A valve controller, 1.4 kg in all, stands upright on a robot's deck. Its chassis forms front, left side and back; you close the rest and fix the box to the deck. 300 a year.

Datum: middle of the front's lower edge, x right, y back, z up. The chassis fills x -40 to 38.1, y 0 to 150, z 2.1 to 225.9. On its right it has two lips, flat at x 38.1, with M3 nuts at y 13 and 137, z 40 and 188. The deck is at z 0 and has M4 threads behind the box at (-2, 158) and (28, 158).

There is mains inside, so the cover needs its own M4 earth stud on the right side at y 115, z 140. Operators press buttons on the front at z 205, with about 10 N. For service, the right side must open without unwiring the front.

Three sides are missing: bottom, right and top. One 5052 sheet with two bends makes all three, and it slides on from the right over the wired chassis. Four M3 screws through the right side hold it.

The sheet is 1.9 mm thick, so it lies 0.2 mm clear of the chassis above and below, and the box comes out 80 mm wide and 228 mm high.

The bottom runs on behind the box as a tab, 46 mm wide and 15 mm long, with two 4.5 mm holes for the deck's screws. Pressing a button makes 10 x 205 = 2,050 N mm. The box's weight, 75 mm ahead of its rear edge, resists 1,030, and the remaining 1,020 bends the tab to about 37 MPa, which the alloy takes easily.

Blank, holes and tab are laser-cut together. The cover is tumbled to break its edges, then painted, with the earth point masked.

CAD program (FreeCAD, mm):

```python
"""Controller cover."""

import math

import FreeCAD as App
import Part
from FreeCAD import Vector

AFT = Vector(0, 1, 0)
CLEAR = {3: 3.4, 4: 4.5, 5: 5.5, 6: 6.6, 8: 9}
CASE_T = 1.9
BOX_W = 80
BOX_H = 228
BOX_DEEP = 150
BOX_SCREWS = [(y, z) for y in (13, BOX_DEEP - 13) for z in (40, BOX_H - 40)]
BOX_TAB, BOX_TAB_SCREWS = (-10, 36, 15), [(x, BOX_DEEP + 8) for x in (-2, 28)]
COVER_EARTH_AT = (115, 140)


def outline(*corners):
    """A closed face in the XZ plane through right-angled corners (x, z) or (x, z, radius). The first and last are sharp."""
    points = [Vector(c[0], 0, c[1]) for c in corners]
    edges = []
    last = points[0]
    for i in range(1, len(corners)):
        p = points[i]
        if len(corners[i]) == 2:
            edges.append(Part.makeLine(last, p))
            last = p
            continue
        radius = corners[i][2]
        back = (points[i - 1] - p).normalize() * radius
        ahead = (points[i + 1] - p).normalize() * radius
        middle = p + (back + ahead) * (1 - math.sqrt(0.5))
        edges.append(Part.makeLine(last, p + back))
        edges.append(Part.Arc(p + back, middle, p + ahead).toShape())
        last = p + ahead
    edges.append(Part.makeLine(last, points[0]))
    return Part.Face(Part.Wire(edges))


half = BOX_W / 2

# a strip bent at right angles, inner radius CASE_T
cover = outline(
    (-half, 0),
    (half, 0, 2 * CASE_T),
    (half, BOX_H, 2 * CASE_T),
    (-half, BOX_H),
    (-half, BOX_H - CASE_T),
    (half - CASE_T, BOX_H - CASE_T, CASE_T),
    (half - CASE_T, CASE_T, CASE_T),
    (-half, CASE_T),
).extrude(AFT * BOX_DEEP)

holes = [Part.makeCylinder(CLEAR[3] / 2, CASE_T, Vector(half, y, z), Vector(-1, 0, 0)) for y, z in BOX_SCREWS]
holes.append(Part.makeCylinder(CLEAR[4] / 2, CASE_T, Vector(half, *COVER_EARTH_AT), Vector(-1, 0, 0)))

x0, x1, length = BOX_TAB
tab = Part.makeBox(x1 - x0, length, CASE_T, Vector(x0, BOX_DEEP, 0))  # screwed to the deck
cover = cover.fuse(tab).removeSplitter()
holes += [Part.makeCylinder(CLEAR[4] / 2, CASE_T, Vector(x, y, 0)) for x, y in BOX_TAB_SCREWS]

result = cover.cut(holes)
Part.show(result)
```
